This part joins a prosthetic hand to the forearm socket and shelters the controller board. Heights are from the forearm's end plate, on the wrist's axis.
- The end plate's four M4 screws come up on a 36 mm pitch circle, at 45° to the hand's x axis.
- The hand's round wrist plate, 44.42 mm across, sits inside from height 15 to 26. It has four radial M4 threads at height 19, on the x and y axes.
- The hand's frame stands on the wrist plate at height 26 and overhangs its edge.
- The board, 43 mm across, has its lower face at 13.4, with parts below. Its plugs are pushed in from the forearm and need a clear middle of 26 mm.
- A 222 N push acts on a finger at height 127.
- At most 58 mm across, over the heads of the radial screws, which are 2.6 mm high; a glove is pulled over it.
- 600 a year.

The part is round, open at the top and loaded by a tilting moment, so I turn it from 6061-T6 tube, with the outside and the seat in one chucking.

- The seat is 44.5 mm, 0.08 over the wrist plate. Below it the bore narrows to 43.7, which still clears the board.
- The outside is 47 mm, which leaves 1.25 mm of wall at the seat. The push gives 222 × 108 mm = 24 N m at the radial screws. If two opposite ones took it all, each would see about 530 N, or 530 / (4 × 1.25) = 106 MPa on the wall. 6061-T6 yields at 275.
- The floor is 4 mm thick, to give the end plate's screws 4 mm of thread. Its 29 mm hole passes the plugs and leaves 1.5 mm beside the threads.
- The rim ends at 25.8, so the frame rests on the wrist plate and not on the cup.

The part in CadQuery (millimetres):

```python
"""Wrist cup."""

import cadquery as cq

CLEAR = {2: 2.2, 3: 3.4, 4: 4.5}  # ISO 273 clearance holes
LEAD = 0.3  # lead-in chamfers
END = 0.2  # gap between the bore's step and the wrist plate
CUP_D, CUP_H, CUP_EDGE = 47, 25.8, 1.2
CUP_SEAT_D, CUP_BORE_D, CUP_FLOOR, CUP_HOLE_D = 44.5, 43.7, 4, 29
FOREARM_PCD = 36  # four M4 holes for the forearm's end plate
WRIST_SCREW_Z = 19
WRIST_PLATE_FOOT = 15

cup = (
    cq.Workplane("XZ")
    .moveTo(CUP_HOLE_D / 2 + LEAD, 0)
    .lineTo(CUP_D / 2 - CUP_EDGE, 0)
    .tangentArcPoint((CUP_EDGE, CUP_EDGE))
    .lineTo(CUP_D / 2, CUP_H - LEAD)
    .lineTo(CUP_D / 2 - LEAD, CUP_H)
    .lineTo(CUP_SEAT_D / 2 + LEAD, CUP_H)
    .lineTo(CUP_SEAT_D / 2, CUP_H - LEAD)
    .lineTo(CUP_SEAT_D / 2, WRIST_PLATE_FOOT - END)
    .lineTo(CUP_BORE_D / 2, WRIST_PLATE_FOOT - END)
    .lineTo(CUP_BORE_D / 2, CUP_FLOOR + 0.8)
    .tangentArcPoint((-0.8, -0.8))
    .lineTo(CUP_HOLE_D / 2 + LEAD, CUP_FLOOR)
    .lineTo(CUP_HOLE_D / 2, CUP_FLOOR - LEAD)
    .lineTo(CUP_HOLE_D / 2, LEAD)
    .close()
    .revolve(360, (0, 0), (0, 1))
)

# wrist screws, straight across the cup both ways
for plane in ("XZ", "YZ"):
    cup = cup.cut(
        cq.Workplane(plane, origin=(0, 0, WRIST_SCREW_Z)).circle(CLEAR[4] / 2).extrude(CUP_D, both=True)
    )

cup = (
    cup.faces("<Z")
    .workplane(origin=(0, 0, 0))
    .polarArray(FOREARM_PCD / 2, 45, 360, 4)
    .hole(4)
)

result = cup
```
